Cartons run along a driven roller conveyor to the place where a robot picks them from above. Something must stop them there, square to the line.

- The conveyor's two side rails are steel tubes, 40 wide, 80 high and 3 mm thick, with their inner faces 440 mm apart. They end at the pick place.
- The rails' open ends take push-in plugs, which must stay free.
- The rollers' tops are 19 mm above the rails' tops. The last roller's axis is 40 mm before the rails' end, and its radius is 25 mm.
- Cartons are 255 mm high, weigh up to 20 kg and arrive at 0.3 m/s. Five in a queue can push with 400 N.
- The part should also tie the rails together at this end.
- Dusty hall, wiped down. 300 a year.

One flat plate across the rails' ends does both jobs. It is 446 mm wide, so it overlaps each rail by exactly its 3 mm inner wall. There it is welded, and the plugs' openings stay free.

The plate begins level with the rails' lower edge, which gives a weld 80 mm long on each side, and rises 60 mm above the rails. A carton thus meets 41 mm of steel above the rollers. That stops it low down, while the gripper works at its top, far above.

If 400 N act in the middle of the 440 mm span, the moment is 44 N·m. Over the plate's 140 mm height, 5 mm of S235 has 583 mm³ and sees about 75 MPa. The cartons push near the top, but even if only the upper half carried them, the stress would be about 150 MPa, below the steel's 235. The arriving carton's energy, 0.9 J, is small. The plate is laser cut with a 4 mm radius at its corners, so no sharp point is left at hand height.

The driven last roller turns down past the plate with only 15 mm between them, and by itself the plate would let it draw a finger in. So the plate has two 5.5 mm holes, 300 mm apart and 4 mm below the rails' tops, for a screwed-on angle of 3 mm sheet along the open roller. Higher up, the angle's threads would lie too close to its bend. At the holes the 400 N give a moment of only 14 N·m.

The angle is asked of the conveyor's designer, and the conveyor mustn't run without it. It is 380 mm long and begins 44 mm from the left rail's inner face, seen from the robot, just clear of the belts' guard. Its leg lies on the plate, 28 mm high, with two M5 threads for screws 10 mm long, which go in from the robot's side. The angle's ledge reaches 19 mm from the plate, with its upper face 5 mm below the rollers' tops. This leaves a gap of 4 mm at the ledge's upper edge and 2 mm at its lower one, where the roller still runs free. To lift the roller out, the guides over its ends come off first, and then the angle.

CAD program (FreeCAD, mm):

```python
"""End stop, drawn flat: y is the height over the floor, with the rails' tops at 548, and the face at z = 0 lies on the rails' ends."""

import FreeCAD as App
import Part
from FreeCAD import Vector

CONVEYOR = dict(half=260, rail=(40, 80, 3), top=548, stop=5)


def plate(u0, u1, v0, v1, corner, t):
    box = Part.makeBox(u1 - u0, v1 - v0, t, Vector(u0, v0, 0))
    uprights = [e for e in box.Edges if e.BoundBox.ZLength > t / 2]
    return box.makeFillet(corner, uprights)


c = CONVEYOR
half = c["half"] - c["rail"][0] + c["rail"][2]

# For the M5 screws of the angle that guards the last roller
angle_holes = [Part.makeCylinder(5.5 / 2, c["stop"] + 2, Vector(s * 150, c["top"] - 4, -1)) for s in (-1, 1)]

result = plate(-half, half, c["top"] - c["rail"][1], c["top"] + 60, 4, c["stop"]).cut(angle_holes)
Part.show(result)
```
